Please design the cap that closes the rear of a robot arm's base and carries its connector plate.

Datum: the housing's milled rear face, heights from the floor. The housing there is 154 wide and runs from 15 to 203 high. Its upper corners have a radius of 40 and its lower ones 32; the roof is crowned by 11, the floor by about 4. It has four M4 threads, 10 deep, at ±66 across and 62 and 145 high. A gasket, 0.8 thick when squeezed, lies between.

The connector plate's gasket needs a flat seat 25 behind the datum, centred 108 high. The plate is 104 wide and 146 high, with six M4 screws at ±47 across and -58, 0 and 58 from its centre. What hangs on its inside needs an opening of at least 80 × 124.

Coolant mist and chips surround it. We build 400 a year.

The cap has to carry the housing's outline back 25 mm and end in a flat, sealed frame. At 400 a year a sand casting in A356 gives that shape for the price of a pattern and a core box. It is cast rim down over a core, and only its two sealing faces are milled.

With 0.8 of gasket, the cap is 24.2 deep. Its side walls are 4.1 thick at the rim and, with draft, 4.5 at the frame. The window is 84 × 126, which clears the parts behind the plate and leaves a seat 10 wide all round. The frame is about 7 thick there, enough for M4 threads tapped through. These holes open into the base, so their screws go in with medium threadlocker, which seals them against the coolant.

The four fixing screws stand in pillars joined to the side walls. Their heads sit 16 above the rim in Ø8 counterbores, so an M4 × 25 reaches 25 - 16 - 0.8 = 8.2 into the housing.

The model, in build123d:

```python
"""Rear cap. z = 0 is its milled rim, 0.8 behind the housing's face, and z runs back; x is the height from the floor, y runs across."""

from collections import namedtuple
from functools import cache
from math import asin, cos, degrees, radians, sin
from build123d import *

COVER_WALL = 4
STOCK = 2  # machining stock
LEAD = 0.5  # lead-in chamfers
GASKET = 0.8
PITCH = {3: 0.5, 4: 0.7, 5: 0.8, 6: 1, 8: 1.25, 10: 1.5}
CLEAR = {3: 3.4, 4: 4.5, 5: 5.5, 6: 6.6, 8: 9, 10: 11}
COUNTERBORE = {3: 6, 4: 8, 5: 10, 10: 17}
NICK = 0.8  # depth of a 90 degree index line
REAR_HALF = 77
REAR_BOTTOM = 15
REAR_TOP = 203
REAR_CORNERS = (40, 32)
REAR_CROWN = 11
REAR_SEAM, REAR_END = -147, -172
REAR_SCREWS = [(y, z) for y in (-66, 66) for z in (62, 145)]
PANEL = (104, 146)
PANEL_CENTRE = 108
PANEL_WINDOW = (84, 126)
PANEL_SCREWS = [(u, v) for u in (-47, 47) for v in (-58, 0, 58)]
ADD = Mode.ADD
CUT = Mode.SUBTRACT
ON_FLOOR = (Align.CENTER, Align.CENTER, Align.MIN)
FACING = {"+X": Rot(0, 90, 0), "-X": Rot(0, -90, 0), "+Y": Rot(-90, 0, 0), "-Y": Rot(90, 0, 0), "+Z": Rot(0, 0, 0), "-Z": Rot(180, 0, 0)}
ORIGIN = Location()


def at(way, x=0, y=0, z=0):
    """A place whose z axis points that way."""
    return Pos(x, y, z) * FACING[way]


def disc(places, diameter, z0, z1, mode=ADD):
    """A round boss or hole from z0 to z1 at each place."""
    with Locations(*[p * Pos(0, 0, z0) for p in (places if isinstance(places, list) else [places])]):
        Cylinder(diameter / 2, z1 - z0, align=ON_FLOOR, mode=mode)


def block(xs, ys, zs, mode=ADD, place=ORIGIN):
    with Locations(place * Pos(sum(xs) / 2, sum(ys) / 2, sum(zs) / 2)):
        Box(abs(xs[1] - xs[0]), abs(ys[1] - ys[0]), abs(zs[1] - zs[0]), mode=mode)


def path(points):
    """A closed sketch. A corner is (u, v); ("arc", u, v) is a point that the way to the next corner bends through."""
    edges, last, through = [], points[0], None
    for point in [*points[1:], points[0]]:
        if point[0] == "arc":
            through = point[1:]
            continue
        edges.append(Edge.make_three_point_arc(last, through, point) if through else Edge.make_line(last, point))
        last, through = point, None
    return Face(Wire(edges))


def turn(profile, mode=ADD, place=ORIGIN):
    """Revolves (radius, height) points about the place's z axis."""
    revolve(place * (Plane.XZ * path(profile)), Axis(place.position, Plane(place).z_dir), mode=mode)


def polar(radius, angle, u=0, v=0):
    return (u + radius * cos(radians(angle)), v + radius * sin(radians(angle)))


def oblong(width, height, radius):
    u, v = width / 2 - radius, height / 2 - radius
    return path([p for k, (a, b) in enumerate(((u, v), (-u, v), (-u, -v), (u, -v))) for p in (polar(radius, 90 * k, a, b), ("arc", *polar(radius, 90 * k + 45, a, b)), polar(radius, 90 * k + 90, a, b))])


def pocket_shape(width, length=20):
    """Round at the screw, open toward +x."""
    return path([(0, width / 2), ("arc", -width / 2, 0), (0, -width / 2), (length, -width / 2), (length, width / 2)])


Flat = namedtuple("Flat", "note place xs ys depth walls", defaults=[""])  # a face at z = 0; walls: the limits that stand, as "x0 y1"
Seat = namedtuple("Seat", "note place d depth raw kind island", defaults=["", 0])  # a round recess over z = 0, round a cored hole; kind: "fit", "bore" (a fit, through), "through" or "back"
Holes = namedtuple("Holes", "note places d depth kind", defaults=["through"])  # down from z = 0; kind: "through", "ream", "blind", "sink", "tap" or "tap through"
Pockets = namedtuple("Pockets", "note places width depth")  # round a screw's head, open to the rim
Slot = namedtuple("Slot", "note place length width depth radius", defaults=[0])  # down from z = 0, along x; with a radius it runs round z, and its length is an angle
Flank = namedtuple("Flank", "note place length depth")  # an upright face along x, down from z = 0; its stock lies on +y
Nick = namedtuple("Nick", "note place length")  # an index line along x, open at both ends


def drilled_depth(holes):
    return holes.depth + 3 * PITCH[holes.d]


def slot_shape(slot):
    half, r, end = slot.width / 2, slot.radius, slot.length
    if not r:
        return path([(0, half), ("arc", -half, 0), (0, -half), (end, -half), ("arc", end + half, 0), (end, half)])
    return path([(r - half, 0), ("arc", r, -half), (r + half, 0), ("arc", *polar(r + half, end / 2)), polar(r + half, end), ("arc", *polar(half, end + 90, *polar(r, end))), polar(r - half, end), ("arc", *polar(r - half, end / 2))])


def machine(cuts):
    """Cuts the features from the piece that is being built."""
    for cut in cuts:
        if isinstance(cut, Flat):
            block(cut.xs, cut.ys, (0, cut.depth), CUT, cut.place)
        elif isinstance(cut, Seat):
            r, below = cut.d / 2, -STOCK * (cut.kind in ("bore", "through"))
            mouth = [(r, cut.depth - LEAD), (r + LEAD + 0.2, cut.depth + 0.2)] if cut.kind in ("fit", "bore") else [(r, cut.depth)]
            turn([(cut.island / 2, below), (r, below), *mouth, (cut.island / 2, mouth[-1][1])], CUT, cut.place)
        elif isinstance(cut, Pockets):
            extrude([p * pocket_shape(cut.width) for p in cut.places], cut.depth, dir=Plane(cut.places[0]).z_dir, mode=CUT)
        elif isinstance(cut, Slot):
            extrude(cut.place * Pos(0, 0, 1) * slot_shape(cut), cut.depth + 1, dir=-Plane(cut.place).z_dir, mode=CUT)
        elif isinstance(cut, Flank):
            block((-cut.length / 2, cut.length / 2), (0, STOCK + 1), (-cut.depth, STOCK + 1), CUT, cut.place)
        elif isinstance(cut, Nick):
            extrude(cut.place * (Plane.YZ * path([(0, -NICK), (NICK + 1, 1), (-NICK - 1, 1)])), cut.length, dir=Plane(cut.place).x_dir, mode=CUT)
        else:
            disc(cut.places, cut.d, -cut.depth - 2 * (cut.kind in ("through", "ream", "tap through")), 1, CUT)
            if cut.kind == "tap":
                disc(cut.places, cut.d - PITCH[cut.d], -drilled_depth(cut), 0, CUT)


def rear_section(inset=0, lift=0):
    """The housing's outline, in (across, height): flat sides, round corners, a crowned roof and floor."""
    half = REAR_HALF - inset

    def crown(z, way, radius, rise):
        flat, centre = half - radius, z - way * (radius + rise)
        angle = 90 - degrees(asin(2 * rise * flat / (flat ** 2 + rise ** 2)))
        return [(half, centre), ("arc", *polar(radius, way * angle / 2, flat, centre)), polar(radius, way * angle, flat, centre), ("arc", 0, z)]

    upper, lower = crown(REAR_TOP - inset, 1, REAR_CORNERS[0] - inset, REAR_CROWN), crown(REAR_BOTTOM + inset + lift, -1, REAR_CORNERS[1] - inset + lift, REAR_CROWN / 3)
    mirrored = lambda points: [(*p[:-2], -p[-2], p[-1]) for p in points[:-1]]
    return path([*upper, *reversed(mirrored(upper)), *mirrored(lower), lower[-1], *reversed(lower[:-1])])


REAR_CAP_DEPTH = REAR_SEAM - GASKET - REAR_END
REAR_CAP_HEADS = 16
PANEL_FRAME = Pos(PANEL_CENTRE, 0, REAR_CAP_DEPTH) * Rot(0, 0, -90)


def rear_cap_section(z, inset, lift):
    return Pos(0, 0, z) * Rot(0, 0, -90) * rear_section(inset, lift)


@cache
def rear_cap_outside():
    with BuildPart() as cap:
        loft([rear_cap_section(-STOCK, 0, 0), rear_cap_section(REAR_CAP_DEPTH - 4, 0.8, 4), rear_cap_section(REAR_CAP_DEPTH - 1, 3.5, 4.5)], ruled=True)
        loft([PANEL_FRAME * Pos(0, 0, z) * oblong(PANEL[0] + grow, PANEL[1] + grow, 8) for z, grow in ((-2, 3), (STOCK, 2))])
    return cap.part


@cache
def rear_cap_room():
    floor = REAR_CAP_DEPTH - 7
    with BuildPart() as room:
        loft([rear_cap_section(-STOCK - 1, COVER_WALL, 0), rear_cap_section(floor, COVER_WALL + 1.2, 4)], ruled=True)
        for y, z in REAR_SCREWS:
            loft([Pos(z, y, h) * Rot(0, 0, 90 if y > 0 else -90) * pocket_shape(w) for h, w in ((-STOCK - 2, 12.5), (floor + 1, 14))], mode=CUT)
        loft([PANEL_FRAME * Pos(0, 0, z) * oblong(PANEL_WINDOW[0] + grow, PANEL_WINDOW[1] + grow, 5) for z, grow in ((-8, 0.6), (STOCK + 1, 0))])
    return room.part


REAR_CAP_CUTS = [
    Flat("rim", at("-Z"), (REAR_BOTTOM - 2, REAR_TOP + 2), (-REAR_HALF - 2, REAR_HALF + 2), STOCK + 2),
    Holes("screws", [at("-Z", z, y) for y, z in REAR_SCREWS], CLEAR[4], REAR_CAP_HEADS),
    Flat("seat of the connector plate", PANEL_FRAME, (-PANEL[0] / 2 - 3, PANEL[0] / 2 + 3), (-PANEL[1] / 2 - 3, PANEL[1] / 2 + 3), STOCK + 0.5),
    Holes("screw heads", [Pos(z, y, REAR_CAP_DEPTH) for y, z in REAR_SCREWS], COUNTERBORE[4], REAR_CAP_DEPTH - REAR_CAP_HEADS, "sink"),
    Holes("connector plate", [PANEL_FRAME * Pos(u, v) for u, v in PANEL_SCREWS], 4, 7, "tap through")]


@cache
def make_rear_cap():
    with BuildPart() as cap:
        add(rear_cap_outside())
        add(rear_cap_room(), mode=CUT)
        machine(REAR_CAP_CUTS)
    return cap.part


result = make_rear_cap()
```
